Two of these tie the side beams of a tracked chassis together, so 400 a year.

The beams' facing flanks are 756 mm apart, and the part is welded between them. Heights are from the floor. The beams' upper edges are folded to a radius of 14 mm, from 214 mm up to their top at 228 mm. The part's top must be at 222 mm: on the front one, carrier posts, 41 mm square, stand 237 mm each side of the middle and bring up to 1,240 N each. On the rear one, gearbox brackets rest on this face, and two arms, 51 mm wide and 38 mm deep, butt against its rear side there, each loaded with 500 N 264 mm behind its middle. Nothing may hang below 160 mm.

The hard case is uneven ground, when one corner of the machine carries 1,000 N more than its share and the part has to pass that across from beam to beam. Kerbs strike one wheel with about 4,900 N. Outdoor use.

Passing 1,000 N between two beams that hold its ends stiffly bends this part most at the welds: 1,000 x 378 = 378 N m. On the front one the posts stand 141 mm from the welds and add up to 1,240 x 141 x 615 / 756 = 142 N m there, so 520 N m in all. Uneven ground and the arms also twist it, so I want a closed section, not an angle or a channel.

Box section 76.2 x 38.1 mm with a 4 mm wall, laid flat, has a section modulus of about 9,800 mm³, and the stress is 53 MPa in S235. The kerb strike still has to be tested. Laid flat it ends at 184 mm above the floor. On edge it would reach down to 146 mm and break the 160 mm limit. The wide top also gives the posts and brackets room to be welded, and the 38.1 mm side matches the arms.

It is sawn square to 756 mm. Along the top the beams' fold leaves a gap that opens to 2.7 mm, and the weld has to fill it. The beams then close both ends, so one 4 mm hole in the underside lets hot air out during welding.

CAD program (build123d, mm):

```python
"""Cross member. It lies along Z from one beam's flank, Y up; the origin is the middle of that end, 203 mm above the floor."""

from build123d import *

VENT_D = 4  # lets the air out of a tube that is welded shut
TRACK_X = 428  # from the machine's middle to the middle of each side beam
BEAM_W = 100
CROSS_W = 76.2
CROSS_H = 38.1
CROSS_L = 2 * TRACK_X - BEAM_W
CROSS_WALL, CROSS_R = 4, 6
w = CROSS_W
h = CROSS_H
length = CROSS_L
wall = CROSS_WALL
r = CROSS_R
vent = True
vent_z = None

with BuildPart() as tube:
    with BuildSketch():
        RectangleRounded(w, h, r)
        RectangleRounded(w - 2 * wall, h - 2 * wall, r - wall, mode=Mode.SUBTRACT)
    extrude(amount=length)
    if vent:
        with Locations(Plane.XZ.offset(h / 2) * Pos(0, vent_z or length / 2)):
            Hole(VENT_D / 2, 2 * wall)

result = tube.part
```
